- An outdoor log store has slatted side walls. This piece runs across the outside of one wall at shelf height and holds the slats against the shelf's bearer.
- Datum: mid-depth of the wall, at the height of the fixing holes. The wall face is flat and 450 mm deep.
- Posts at both ends of the wall, 55 mm thick, each with a 6.5 mm through hole 185 mm from the datum. Behind each post, a cross rail of the shelf has a 4 mm pilot in line.
- Four slats, 18 mm thick, with 4.5 mm holes at 41 and 123 mm either side. The bearer behind them has 2.8 mm pilots in line.
- Load: logs leaning on one slat push outward with 200 N.
- Room: at most 25 mm out from the wall, to stay well inside the roof's drip line.
- Rain, sun and frost; 1,600 needed a year.

Logs push the slats outward, so this rail works as a clamp: it spreads the heads of the screws that hold slat and bearer together. It is planed pine, 15 mm thick, 40 mm high and 430 mm long, stopping 10 mm short of each corner.

Four 4.5 mm countersunk holes meet the slats. A 4 × 65 screw then has 65 − 15 − 18 = 32 mm in the bearer. If one screw takes the whole 200 N, its thread sees 200 / (4 × 32) = 1.6 N/mm², which is low for pine.

The two 6.5 mm holes for the posts lie 30 mm from the ends, five screw diameters, so the end grain is not split. All six holes sit on the centreline, and the rail can go on either way up. It is sawn to a stop, drilled in a jig and painted.

The part in CadQuery (millimetres):

```python
"""Belt rail."""

import cadquery as cq

DEPTH = 450
POST = 55
RAIL_H = 40
EASE = 2  # radius on the long edges of planed stock
JOINT = 12.5
POST_Y = (DEPTH - POST) / 2
SLAT_PITCH = 82
SLAT_Y = [(k - 1.5) * SLAT_PITCH for k in range(4)]
INSET = 10  # the rail stops short of the wall's corners
SIDE_L = DEPTH - 2 * INSET
BELT_T = 15
FRAME_SCREW = (6, 120)
BELT_SCREW = (4, 65)
BOTH = (-1, 1)

BELT_FRAME_HOLES = [(e * (POST_Y - JOINT), 0) for e in BOTH]
BELT_HOLES = [(y, 0) for y in SLAT_Y]

result = (
    cq.Workplane("XY")
    .box(BELT_T, SIDE_L, RAIL_H)
    .edges("|Y")
    .fillet(EASE)
    .faces(">X")
    .workplane(origin=(0, 0, 0))
    .pushPoints(BELT_FRAME_HOLES)
    .cskHole(FRAME_SCREW[0] + 0.5, 2 * FRAME_SCREW[0], 90)
    .faces(">X")
    .workplane(origin=(0, 0, 0))
    .pushPoints(BELT_HOLES)
    .cskHole(BELT_SCREW[0] + 0.5, 2 * BELT_SCREW[0], 90)
)
```
